In a click pen, this fixed track turns a rotor 45 degrees at each press and holds the point out at every second one. Distances run rearwards from the ball, point out.

- Barrel: 9.1 mm bore, entered from the rear. Two dents on the clip's side, at 107.5 and 112 mm, staked once this part is in place, have a 2.05 mm radius centred 6.1 mm off the axis.
- Rotor (acetal): 7.5 mm cup starting at 97.1 mm; four fins, 6.6 mm across, 20 degrees wide, rising 1.6 mm per 45 degrees to 105.3 mm. It retracts 4 mm with one fin toward the clip. Without a refill it may fall 2.5 mm.
- Push tube (acetal): 5.2 mm across; two 6.6 mm lugs, 22 degrees wide, square to the clip, stop at 113.3 mm.
- Button and spring bear at 114.7 mm.
- Loads: 20 N rearwards, 80 N forwards; damp air.
- 2,000,000 yearly.

Nylon runs dry against the acetal pieces, and moulding forms the whole track at once. Ramps and grooves open toward the front, so one core draws them.

Eight ramps rise 1.6 mm each. Every second one runs into a groove 26 degrees wide; the rest end in notches that hold the fins. The four fins bear on about 1.8 mm², so 20 N gives 11 MPa. Two of the grooves run on to 113.3 mm, where their closed ends stop the lugs.

The rear part is 9.2 mm across, a 0.1 mm press in the barrel, with pockets for the dents. The front cage is 9.05 mm and pilots it in. The guide bore starts at 5.75 mm, because press fit, draft and damp all narrow it.

Two barbs reach 0.3 mm under the rim of the rotor's cup and catch it after its 2.5 mm fall. Windows behind them let side cores form their faces. The barbs stand 6.9 mm apart and the main core is 7.1 mm across at the ramps, so it springs each barb out by 0.1 mm as it draws, after the side cores and the cavity have opened. It needs a slope at that step to lead it past.

The part in CadQuery (millimetres):

```python
"""Cam sleeve, along z with the clip's side toward +x.

Its front end, 93.3 mm behind the ball, is at z = 0. A size that ends in _AT is a distance from the ball, point out.
"""

import cadquery as cq
from math import cos, radians, sin, tan

LEAD_L = 0.5
DRAFT = 0.5
REFILL_L = 98.1
BODY_D = 10.2
BARREL_WALL = 0.55
BARREL_BORE = round(BODY_D - 2 * BARREL_WALL, 2)
DIMPLES_AT, DIMPLE_R, DIMPLE_H = (107.5, 112), 1.5, 0.5
TEETH, FINS, LUGS = 8, 4, 2
INDEX = 360 / TEETH  # turn of the rotor at each press
RAMP, LAND = 1.6, 0.06  # rise of a tooth; what is taken off its point, too little for a fin to perch on
FIN_ANGLE = 20
GROOVE_ANGLE = 26
BACKLASH = (GROOVE_ANGLE - FIN_ANGLE) / 4  # degrees off the steep face of every tooth
TOOTH_START = GROOVE_ANGLE / 2 - BACKLASH  # every second ramp runs out into a groove
LATCH_AT = 105.3  # the top of the sleeve's ramps, where the fins rest in the shallow notches
SOCKET_L = 1
CUP_D = 7.5
ROTOR_AT = REFILL_L - SOCKET_L
HUB_D = 5.2
STEM_D = 3.2
DROP = 2.5  # with the refill out it falls this far, onto the sleeve's barbs; its stem stays in the push tube
CAM_AT, SLEEVE_END_AT = 103.6, 114.7
FIN_GROOVE_AT, LUG_GROOVE_AT = 109.7, 113.3  # the grooves' closed ends
SLEEVE_D = BARREL_BORE + 0.1  # pressed in; the bores below allow for what that closes them
CAM_MOUTH, GUIDE_MOUTH = 7.1, 5.75  # bores over the fins and over the push tube, before their draft
CAGE_D, CAGE_MOUTH, CAGE_LEAD = BARREL_BORE - 0.05, 7.9, 0.3  # it pilots the sleeve into the barrel, and the refill's tail into the rotor
BARB_H, BARB_L, BARB_W = 0.3, 1.3, 1.6  # two barbs, each before a window; the barrel keeps them from spreading
SLEEVE_AT = ROTOR_AT - DROP - BARB_L
CAGE_L, SLEEVE_L = CAM_AT - SLEEVE_AT, SLEEVE_END_AT - SLEEVE_AT
UP = (True, True, False)


def drafted(d, length):
    """The radii and length of a cone that narrows from d by the mould's draft."""
    return d / 2, d / 2 - length * tan(radians(DRAFT)), length


def grooves(d, angle, length, count, start=0):
    """Cutters for the grooves, the first of them start degrees from +x."""
    x, y = cos(radians(angle / 2)), sin(radians(angle / 2))
    groove = (
        cq.Workplane()
        .moveTo(STEM_D / 2 * x, -STEM_D / 2 * y)
        .lineTo(d / 2 * x, -d / 2 * y)
        .threePointArc((d / 2, 0), (d / 2 * x, d / 2 * y))
        .lineTo(STEM_D / 2 * x, STEM_D / 2 * y)
        .close()
        .extrude(length)
        .val()
    )
    return cq.Workplane().polarArray(0, start, 360, count).eachpoint(lambda loc: groove.moved(loc), True)


def ramp():
    """Cutter for one saw tooth: its top rises from z = 0 by RAMP through one INDEX."""
    path = cq.Wire.makeHelix(TEETH * RAMP, RAMP * (1 + BACKLASH / INDEX), HUB_D / 2)
    return (
        cq.Workplane("XZ")
        .moveTo(HUB_D / 2, -(RAMP + 1) / 2)
        .rect(HUB_D - 2, RAMP + 1)
        .sweep(path, isFrenet=True)
        .val()
    )


def dimples(front_at, wall):
    """The balls that the barrel's dimples are cut from, grown by a wall, for a piece that starts at front_at."""
    return (
        cq.Workplane("XZ")
        .pushPoints([(BODY_D / 2 + DIMPLE_R - DIMPLE_H, station - front_at) for station in DIMPLES_AT])
        .sphere(DIMPLE_R + wall)
    )


teeth, cam_l = LATCH_AT - RAMP - CAM_AT, SLEEVE_END_AT - CAM_AT
cutter, pockets = ramp(), dimples(SLEEVE_AT, BARREL_WALL)

cam = (
    cq.Workplane(origin=(0, 0, teeth + LAND))
    .circle(CUP_D / 2)
    .extrude(cam_l - teeth - LAND)
    .cut(cq.Solid.makeCone(*drafted(GUIDE_MOUTH, cam_l)))
    .cut(grooves(BODY_D, GROOVE_ANGLE, FIN_GROOVE_AT - CAM_AT, FINS))
    .cut(grooves(BODY_D, GROOVE_ANGLE, LUG_GROOVE_AT - CAM_AT, LUGS, 90))
    .cut(
        cq.Workplane(origin=(0, 0, teeth))
        .polarArray(0, TOOTH_START, 360, TEETH)
        .eachpoint(lambda loc: cutter.moved(loc), True)
    )
)

barbs = (
    cq.Workplane("XZ")
    .polyline([
        (CAGE_MOUTH / 2 + CAGE_LEAD, 0),
        (CAGE_MOUTH / 2 + CAGE_LEAD, BARB_L),
        (CUP_D / 2 - BARB_H, BARB_L),
        (CUP_D / 2 - BARB_H, BARB_L - CAGE_LEAD),
    ])
    .close()
    .revolve()
    .intersect(cq.Workplane().box(BODY_D, BARB_W, BARB_L, centered=UP))
)

sleeve = (
    cq.Workplane("XZ")
    .polyline([
        (0, 0), (CAGE_D / 2, 0), (CAGE_D / 2, CAGE_L), (SLEEVE_D / 2, CAGE_L + LEAD_L),
        (SLEEVE_D / 2, SLEEVE_L), (0, SLEEVE_L),
    ])
    .close()
    .revolve()
    .cut(cq.Solid.makeCone(*drafted(CAGE_MOUTH, CAGE_L)))
    .faces("<Z")
    .edges(cq.selectors.RadiusNthSelector(0))
    .chamfer(CAGE_LEAD)
    .cut(cq.Solid.makeCone(*drafted(CAM_MOUTH, cam_l), pnt=cq.Vector(0, 0, CAGE_L)))
    .union(cam.translate((0, 0, CAGE_L)))
    .union(barbs)
    .cut(cq.Workplane(origin=(0, 0, BARB_L)).box(BODY_D, BARB_W, CAGE_L - BARB_L, centered=UP))
    .cut(pockets)
)

result = sleeve
```
